A small gripper has two fingers, one on a servo. This is the other, driven by its partner's teeth. 3,000 a year. Datum: its pivot, gripper shut, tips toward +y.
- It turns on a 4.44 mm journal, 2.2 mm long between shoulder and washer.
- The partner's pivot is at x = -22. Its teeth are module 2 on an 11-tooth circle, 20 degrees, with tips at 12.6 mm radius, and one tooth points straight at this pivot.
- An 18 mm horn sits under the partner, and bending may bring it level with this finger.
- The jaws meet at x = -11, each under 0.6 mm of silicone. The silicone cover has beads 3.8 mm wide at (-3, 43).
- It opens 40 degrees and must hold a 30 mm cube with about half of it behind the gripping edge.
- Its share of stall torque is 0.09 N m.

Flat work with teeth on its edge suits the laser: 2 mm 6061-T6, anodised. Two millimetres on a 2.2 mm journal leaves 0.2 mm of end play. The pivot hole is drilled and reamed to 4.5 mm, because play there becomes play in the mesh.

The teeth match the partner's, with a gap where its tooth points. Their tips stop at 12.6 mm radius, which passes the horn's rim by 22 - 12.6 - 9 = 0.4 mm. Tooth load is 0.09 / 0.011 = 8 N. Of the seven teeth, a 40 degree swing uses three.

The gripping edge lies at x = -10.4, from y = 41.5 to 51.9, leaving 0.6 mm for the silicone. At about 20 degrees its inner corner stands 15 mm from the middle and meets the cube. Behind it the blade curves back to x = -4.9, so the cube can reach some 17 mm further in; a straight edge would block it. A 4 mm hole takes the beads.

The model, in FreeCAD:

```python
"""Idle finger."""

import math
import FreeCAD as App
import Part
from FreeCAD import Vector

MODULE, TEETH = 2, 11
TIP_RADIUS, ROOT_RADIUS, BACKLASH = 12.6, 9.1, 0.3  # stub teeth; with the centre distance held to 0.18 they keep 0.12 at the root and a contact ratio of 1.08
PIVOT_X = MODULE * TEETH / 2
FINGER_T = 2
JOURNAL_D = 4.5
TIP_WALL = 0.6
TIP_HOLE = 4
TIP_HOLE_AT = (-3, 43)
JAW = TIP_WALL - PIVOT_X  # the gripping edge, from the pivot
BLADE_BACK = [Vector(11, 22, 0), Vector(6.4, 40, 0), Vector(-6.2, 54, 0)]
BLADE_NOSE = [Vector(-8.9, 54.2, 0), Vector(JAW, 51.9, 0)]
BLADE_THROAT = [Vector(JAW, 41.5, 0), Vector(-4.9, 23, 0), Vector(-7.9, 8.8, 0)]


def blade():
    """A finger without its teeth, shut; the pivot is the origin and the other finger lies at -x."""
    heel = Part.makePolygon([
        BLADE_THROAT[-1],
        Vector(-7, 5, 0),
        Vector(0, 0, 0),
        Vector(BLADE_BACK[0].x, 0.5, 0),
        BLADE_BACK[0],
    ])
    edges = heel.Edges + [
        Part.Arc(*BLADE_BACK).toShape(),
        Part.Arc(BLADE_BACK[-1], *BLADE_NOSE).toShape(),
        Part.LineSegment(BLADE_NOSE[-1], BLADE_THROAT[0]).toShape(),
        Part.Arc(*BLADE_THROAT).toShape(),
    ]
    return Part.Face(Part.Wire(edges))


def tooth():
    """One 20 degree stub tooth along +x, its involute flanks as arcs."""
    pressure, pitch_r = math.radians(20), MODULE * TEETH / 2
    base_r = pitch_r * math.cos(pressure)

    def flank(radius, side):
        roll = math.acos(min(base_r / radius, 1))
        angle = (math.pi * MODULE - BACKLASH) / (4 * pitch_r) + math.tan(pressure) - pressure - math.tan(roll) + roll
        return Vector(radius * math.cos(angle), side * radius * math.sin(angle), 0)

    radii = (base_r, (base_r + TIP_RADIUS) / 2, TIP_RADIUS)
    lower = [flank(radius, -1) for radius in radii]
    upper = [flank(radius, 1) for radius in reversed(radii)]
    edges = [
        Part.LineSegment(Vector(0, 0, 0), lower[0]).toShape(),
        Part.Arc(*lower).toShape(),
        Part.LineSegment(lower[-1], upper[0]).toShape(),
        Part.Arc(*upper).toShape(),
        Part.LineSegment(upper[-1], Vector(0, 0, 0)).toShape(),
    ]
    return Part.Face(Part.Wire(edges))


def finger_blank(first_tooth, count):
    thickness = Vector(0, 0, FINGER_T)
    root = Part.makeCylinder(ROOT_RADIUS, FINGER_T)
    one_tooth = tooth().extrude(thickness)
    teeth = [
        one_tooth.rotated(Vector(0, 0, 0), Vector(0, 0, 1), first_tooth + i * 360 / TEETH)
        for i in range(count)
    ]
    blank = root.multiFuse([blade().extrude(thickness)] + teeth).removeSplitter()
    return blank.cut(Part.makeCylinder(TIP_HOLE / 2, FINGER_T + 2, Vector(*TIP_HOLE_AT, -1)))


finger = finger_blank(180 - 180 / TEETH, 7)
finger = finger.cut(Part.makeCylinder(JOURNAL_D / 2, FINGER_T + 2, Vector(0, 0, -1)))

result = finger
Part.show(result)
```
